Each front corner of a warehouse carrier needs a support that joins a caster below to a deck post and equipment above. Datum: swivel axis at the caster's mounting face; (forward, outward) in mm.

- Caster plate 100 mm square, four M8 on a 76 mm square, screwed from below. Load up to 1.8 kN upward, up to 25 mm off the axis.
- Deck post, 25 mm diameter, at (-30, 0), pressing down with up to 1.5 kN. Its foot has a spigot, 12 mm diameter and 5 mm long.
- Walls 5 mm thick end at this level: inner wall from -77 to -72 outward; outer wall from 66 to 71, only behind -30 forward; cross wall from -80 to -75 forward. Their tops may be shaped.
- An end wall stands at 69 forward.
- M5 fixings above: battery strap (-58, -52); scanner and liner pillars (-1, -35), (-1, 25), (50, -53), (50, 43), (25, 59).
- 200 a year, half of them for the opposite side.

The outer wall stops 30 mm behind the caster's axis, so the front of this plate hangs mainly from the inner wall. I check it as if the outer wall took nothing. With the caster swung outward, 1,800 x 97 = 174,600 N mm bends the section that the notches for that wall's tabs leave, 89 x 8 mm or about 946 mm³. That is 185 MPa, under the 235 of S235.

The 8 mm thickness also gives the caster's M8 screws a full diameter of thread. The plate measures 149 x 148 mm, is laser-cut and tapped in the flat, with one outer corner cut off by 20 mm.

Four notches in its edges take tabs on the wall tops and place it for welding. A 12.2 mm hole locates the post's spigot. All holes go straight through, so the plate turned over serves the other side.

The part in CadQuery (millimetres):

```python
"""Caster shelf. Roof of a front caster's well; turned over, it serves on the other side. Origin: level with its underside, in the middle of the carrier; forward is -x and outward +y, with the caster's axis at (-270, 160)."""

import cadquery as cq

LINER_SCREW = (295, 219)
PANEL_X = 344
PLATE_T = 5
PAD_T = 8
TAB = 30
TAB_PLAY = 0.2
SHELF_TAB_X = (-305, -218)
WALL_Y = 83
SIDE_Y = 226
WELL_X = 190
CASTER_X = 270
CASTER_Y = 160
CASTER_BOLTS = 76
FRONT_POST_X = -240
POST_SPIGOT_D = 12
END_X = PANEL_X - PLATE_T
WALL_OUT, SIDE_OUT = WALL_Y + PLATE_T, SIDE_Y + PLATE_T
BAY_Y = (WALL_OUT + SIDE_Y) / 2
STRAP_AT = (-212, 108)
SCANNER_AT = (320, 155)
SCANNER_FEET = ((-51, -30), (-51, 30), (0, -48), (0, 48))

SCANNER_PLACES = [(SCANNER_AT[0] + x, SCANNER_AT[1] + y) for x, y in SCANNER_FEET]

WALL_MID = WALL_Y + PLATE_T / 2
SIDE_MID = SIDE_Y + PLATE_T / 2
WELL_MID = -WELL_X - PLATE_T / 2

shelf = (
    cq.Workplane("XY")
    .moveTo(-END_X, WALL_Y)
    .rect(END_X - WELL_X, SIDE_OUT - WALL_Y, centered=False)
    .extrude(PAD_T)
    .edges("|Z and <X and >Y")
    .chamfer(20)
)

# Tab slots
shelf = (
    shelf.pushPoints([*((x, WALL_MID) for x in SHELF_TAB_X), (SHELF_TAB_X[1], SIDE_MID)])
    .rect(TAB + TAB_PLAY, PLATE_T + TAB_PLAY)
    .cutBlind(PAD_T)
    .pushPoints([(WELL_MID, BAY_Y)])
    .rect(PLATE_T + TAB_PLAY, TAB + TAB_PLAY)
    .cutBlind(PAD_T)
)

# Post spigot, caster bolts, then the strap, scanner and liner screws
shelf = (
    shelf.pushPoints([(FRONT_POST_X, CASTER_Y)])
    .circle((POST_SPIGOT_D + TAB_PLAY) / 2)
    .cutBlind(PAD_T)
    .pushPoints([(-CASTER_X, CASTER_Y)])
    .rect(CASTER_BOLTS, CASTER_BOLTS, forConstruction=True)
    .vertices()
    .circle(8 / 2)
    .cutBlind(PAD_T)
    .pushPoints([STRAP_AT, *((-x, y) for x, y in (*SCANNER_PLACES, LINER_SCREW))])
    .circle(5 / 2)
    .cutBlind(PAD_T)
)

result = shelf
```
